The front bearing of a hub on which a glass lifter's frame is turned by hand, a few times an hour.

- Shaft journal: 29.9 mm.
- Steel housing, bored to suit the bush. Measured from its front face, 32 mm of depth is free. Another bore's edge passes 22 mm from the shaft's axis, and some steel must remain between.
- A steel washer of 42 mm turns with the shaft, with its face 2.7 mm in front of the housing. It must bear on the bush, with a little end play.
- Radial load 13.5 kN with the pane upright; axial load 6.7 kN through the washer with the pane flat.
- Greased once, at assembly. Outdoors, some dust.
- 120 a year.

Slow turning under high load, with one greasing, suits a plain phosphor bronze bush, turned from cored bar.

The sleeve is 22 mm long: 13.5 kN on 30 x 22 mm is about 20 MPa. A 3 mm wall makes it 36 mm outside and leaves 4 mm of housing before the crossing bore.

The flange takes the axial load. It is 2 mm thick, which leaves 0.7 mm of end play, and 44 mm across, so the washer's whole rim runs on bronze. On that ring 6.7 kN gives about 11 MPa.

The outside is 0.05 mm oversize for pressing. This closes the 30 mm bore a little and takes up about half of the 0.1 mm of play on the journal. Chamfers lead in the bush and the shaft.

The model, in CadQuery:

```python
"""Nose bush."""

import cadquery as cq

PRESS = 0.05
NOSE_D = 30
BUSH_WALL = 3
BUSH_FLANGE = 2
NOSE_L = 22


def bush_profile(bore, outer, length, flange_d, flange_t):
    """The flange's bearing face is at z = 0, the sleeve points up."""
    r, out = bore / 2, (outer + PRESS) / 2
    return [
        (out - 0.5, length),
        (out, length - 1),
        (out, 0),
        (flange_d / 2, 0),
        (flange_d / 2, -flange_t),
        (r + 0.5, -flange_t),
        (r, 0.5 - flange_t),
        (r, length - 0.5),
        (r + 0.5, length),
    ]


NOSE_BUSH = bush_profile(NOSE_D, NOSE_D + 2 * BUSH_WALL, NOSE_L, 44, BUSH_FLANGE)

result = (
    cq.Workplane("XZ")
    .polyline(NOSE_BUSH)
    .close()
    .revolve(360, (0, 0, 0), (0, 1, 0))
)
```
